Three batteries ride inside a robot's torso and slide out to the rear. This part carries them and ties the torso's side walls together. Two a year.

Datum: torso midline, and the tray's lowest face (z = 0); x forward; mm.
- Packs: 102 × 34 × 41, 0.3 kg each, side by side at 34.5 pitch, front ends at x = 19. Allow 2 of foam below and outside them, and 2.5 above.
- Side walls: inner faces at y = ±89.5, with M3 screws from outside at x = -52 and 10, z = 55.5.
- A computer shelf lies at z = 47, screwed down with M3 at x = -52 and 10, y = ±62.
- The shelf's front wall hangs down at x = 21 to 22.5, 102 wide, ending at z = 3.5. In a fall its foot pushes forward with 150 N and must be held.
- The rear panel, at x = -64, has an opening of y = ±55.75, z = -0.5 to 47.5.

The packs need a smooth trough, and the walls and shelf need threads beside it. One folded sheet gives both: 1.5 mm 5052-H32, which bends at 1.5 mm inside radius and so leaves flat metal on the small tabs.

The trough is 107.5 mm wide inside, three packs plus foam, and passes the rear opening with 0.5 mm to spare on each side. It stays open behind. At the top its sides fold out into wings at z = 47, where the shelf lies. Each wing ends in two upturned tabs against the side wall. Clinch nuts in wings and tabs let the shelf's screws go in from above and the walls' from outside.

In front a lip 13 mm high stands ahead of the hanging wall's foot. Pushed at its top edge it sees 150 N × 12 mm / 34 mm³ = 53 MPa, well under the 190 MPa yield. Long slots in floor, sides and wings save weight.

The model, in FreeCAD:

```python
"""Battery tray. A channel for the three packs, whose two wings tie the side walls together."""

import FreeCAD as App
import Part
from FreeCAD import Vector

THIN = 1.5
CLINCH_HOLE = 4.2  # for self-clinching nuts and standoffs, M2.5 and M3
TAB, TAB_WIDTH, TAB_HOLE = 16, 14, 10  # a folded tab that carries a clinch nut
TORSO_HALF = 91
WALL = TORSO_HALF - THIN  # the inside of the side walls
PANEL_HALF = WALL - 2 * THIN  # where a panel's side tabs begin to fold
PACK_WIDTH = 34
PACK_HEIGHT = 41
PACKS = 3
PACK_FRONT = 19
LINER = 2
HEADROOM = 2.5
SLIP_SHEET_THICK = 0.25
PACK_PITCH = PACK_WIDTH + 2 * SLIP_SHEET_THICK
TRAY_Z, TRAY_X, TRAY_TABS, TRAY_BACK = 74.5, (-59, 17), (-52, 10), -66
PACK_Z = TRAY_Z + THIN + LINER
PACK_YS = [(i - (PACKS - 1) / 2) * PACK_PITCH for i in range(PACKS)]
TRAY_TOP = PACK_Z + PACK_HEIGHT + HEADROOM
TRAY_HALF = PACKS * PACK_PITCH / 2 + LINER
BULKHEAD_X = PACK_FRONT + LINER
TRAY_LIP = 13
SHELF_SCREWS = [(x, y) for x in TRAY_TABS for y in (-62, 62)]

X, Y, Z = Vector(1, 0, 0), Vector(0, 1, 0), Vector(0, 0, 1)


def slot(size, centre, through):
    """A round-ended slot along x, from its centre on one face of the sheet through to the other."""
    length, width = size
    end = X * (length / 2)
    straight = X * ((length - width) / 2)
    across = through.cross(X).normalize() * (width / 2)
    edges = [
        Part.LineSegment(centre - straight - across, centre + straight - across),
        Part.Arc(centre + straight - across, centre + end, centre + straight + across),
        Part.LineSegment(centre + straight + across, centre - straight + across),
        Part.Arc(centre - straight + across, centre - end, centre - straight - across),
    ]
    return Part.Face(Part.Wire([e.toShape() for e in edges])).extrude(through)


def fold(a, b, thickness, hinge, axis):
    """The square bend along a wall's edge from a to b."""
    section = Part.Face(Part.makePolygon([a, b, b + thickness, a + thickness, a]))
    return section.revolve(hinge, axis, 90)


def tab(x):
    """A folded tab of thin sheet with its hole."""
    a = Vector(x - TAB_WIDTH / 2, -PANEL_HALF, height - THIN)
    bend = fold(a, a + X * TAB_WIDTH, Z * THIN, a + Z * (2 * THIN), -X)
    face = Part.makeBox(TAB_WIDTH, THIN, TAB - 2 * THIN, Vector(x - TAB_WIDTH / 2, -WALL, height + THIN))
    top = height + TAB - THIN
    corners = [e for e in face.Edges
               if abs(e.CenterOfMass.z - top) < 1e-4 and abs(abs(e.CenterOfMass.x - x) - TAB_WIDTH / 2) < 1e-4]
    face = face.makeFillet(2, corners)
    hole = Part.makeCylinder(CLINCH_HOLE / 2, THIN, Vector(x, -WALL, height + TAB_HOLE - THIN), Y)
    return [bend, face.cut(hole)]


height, xs = TRAY_TOP - TRAY_Z, (TRAY_BACK, BULKHEAD_X)
length = xs[1] - xs[0]
middle = sum(TRAY_X) / 2

# side wall
top = height - 2 * THIN
outline = [(xs[0], 2 * THIN), (xs[1], 2 * THIN), (xs[1], top - 4), (TRAY_X[1], top), (TRAY_X[0], top), (xs[0], top - 14)]
points = [Vector(x, -TRAY_HALF, z) for x, z in outline]
side = Part.Face(Part.makePolygon(points + points[:1])).extrude(-Y * THIN)
side = side.makeFillet(3, [e for e in side.Edges
                           if abs(e.CenterOfMass.x - xs[0]) < 1e-4 and abs(e.CenterOfMass.z - (top - 14)) < 1e-4])
side = side.cut(slot((66, 26), Vector(middle, -TRAY_HALF, height / 2 + 2), -Y * THIN))

# wing
wing_start = TRAY_HALF + 2 * THIN
reach = PANEL_HALF - wing_start
wing_bend = fold(Vector(TRAY_X[0], -TRAY_HALF, top), Vector(TRAY_X[1], -TRAY_HALF, top), -Y * THIN,
                 Vector(0, -wing_start, top), X)
wing = Part.makeBox(TRAY_X[1] - TRAY_X[0], reach, THIN, Vector(TRAY_X[0], -PANEL_HALF, height - THIN))
cuts = [Part.makeCylinder(CLINCH_HOLE / 2, THIN, Vector(x, y, height - THIN)) for x, y in SHELF_SCREWS if y < 0]
cuts.append(slot((44, 20), Vector(middle, -wing_start - reach / 2 - 1, height - THIN), Z * THIN))
wing = wing.cut(cuts)

# bend between the base and the side wall
base_half = TRAY_HALF - THIN
side_bend = fold(Vector(xs[0], -base_half, 0), Vector(xs[1], -base_half, 0), Z * THIN,
                 Vector(0, -base_half, 2 * THIN), -X)

flange = [side_bend, side, wing_bend, wing]
for x in TRAY_TABS:
    flange += tab(x)
mirrored = [s.mirror(Vector(0, 0, 0), Y) for s in flange]

# base
base = Part.makeBox(length, 2 * base_half, THIN, Vector(xs[0], -base_half, 0))
base = base.cut([slot((70, 22), Vector(sum(xs) / 2, y, 0), Z * THIN) for y in PACK_YS])

# front lip
stop = TRAY_HALF - 8
lip_bend = fold(Vector(xs[1], -stop, 0), Vector(xs[1], stop, 0), Z * THIN, Vector(xs[1], 0, 2 * THIN), -Y)
lip = Part.makeBox(THIN, 2 * stop, TRAY_LIP - 2 * THIN, Vector(xs[1] + THIN, -stop, 2 * THIN))
lip = lip.makeFillet(3, [e for e in lip.Edges
                         if abs(e.CenterOfMass.z - TRAY_LIP) < 1e-4 and abs(abs(e.CenterOfMass.y) - stop) < 1e-4])

result = base.multiFuse(flange + mirrored + [lip_bend, lip]).removeSplitter()
Part.show(result)
```
